- Goes between a gimbal's arm and the camera cradle that turns beside it. It hides the pitch motor's fixings and holds the pin that limits the cradle's swing.
- Datum: the arm's face, on the axis of the 4 mm shaft that passes through.
- The arm is 2.5 mm thick with a 23 mm round end. Beyond it is the motor's flange, with 3 mm of M2.5 thread in four holes on a 16 mm circle. M2.5x8 cap screws hold everything together.
- The cradle's hub turns 8.5 mm from the datum.
- Stop pin: a 2 x 12 mm spring pin at 9.5 mm radius, 30° anticlockwise from a screw, seen from the cradle. It ends 10 mm above the datum, and its tail enters a notch in the arm.
- Stop load: 0.06 N m, about 6 N at the pin.
- 1,000 a year.

The cover is a round disc, turned from aluminium and then drilled. Its 23 mm diameter matches the arm's end.

It is 7.5 mm thick, which leaves 1 mm to the turning cradle. That thickness grips most of the pin: only 2.5 mm stands out to meet the cradle, so the 6 N barely bends it. The 2 mm hole goes right through, and the pin's tail in the arm's notch sets the cover's angle.

The screws have to pass 2.5 mm of arm and fill 3 mm of thread, so 2.5 mm of their 8 mm is left for the cover. Counterbores 5 mm deep leave just that floor and put the heads 2.5 mm below the surface, clear of the cradle.

The 5 mm bore clears the shaft by 0.5 mm all round, yet still covers the motor's circlip. Between pin hole and rim 1 mm of metal is left, enough for this load.

The part in FreeCAD (millimetres):

```python
"""Hub cover. Covers the pitch motor's screws and circlip; z = 0 lies on the roll arm."""

import math
import FreeCAD as App
import Part
from FreeCAD import Vector

M25_CLEAR = 2.7
M25_HEAD = 4.8
PIN_D = 2
GM_HOLES = 16
HUB_COVER_D, HUB_COVER_T, HUB_COVER_SINK, HUB_COVER_BORE = 23, 7.5, 5, 5
PITCH_STOP_AT = (9.5, -75)


def polar(r, angle):
    return r * math.cos(math.radians(angle)), r * math.sin(math.radians(angle))


def sleeve(outer, bore, z0, z1, edge=0):
    """A ring, with its edges broken."""
    ring = Part.makeCylinder(outer / 2, z1 - z0, Vector(0, 0, z0))
    ring = ring.cut(Part.makeCylinder(bore / 2, z1 - z0, Vector(0, 0, z0)))
    if edge:
        rims = [e for e in ring.Edges if isinstance(e.Curve, Part.Circle)]
        ring = ring.makeChamfer(edge, rims)
    return ring


GM_SCREWS = [polar(GM_HOLES / 2, a) for a in range(45, 360, 90)]
COVER_PIN = polar(PITCH_STOP_AT[0], -PITCH_STOP_AT[1])

cover = sleeve(HUB_COVER_D, HUB_COVER_BORE, 0, HUB_COVER_T, 0.3)
holes = []
for x, y in GM_SCREWS:
    holes.append(Part.makeCylinder(M25_CLEAR / 2, HUB_COVER_T, Vector(x, y, 0)))
    holes.append(Part.makeCylinder(M25_HEAD / 2, HUB_COVER_SINK, Vector(x, y, HUB_COVER_T - HUB_COVER_SINK)))
holes.append(Part.makeCylinder(PIN_D / 2, HUB_COVER_T, Vector(*COVER_PIN, 0)))
for hole in holes:
    cover = cover.cut(hole)

result = cover.removeSplitter()
Part.show(result)
```
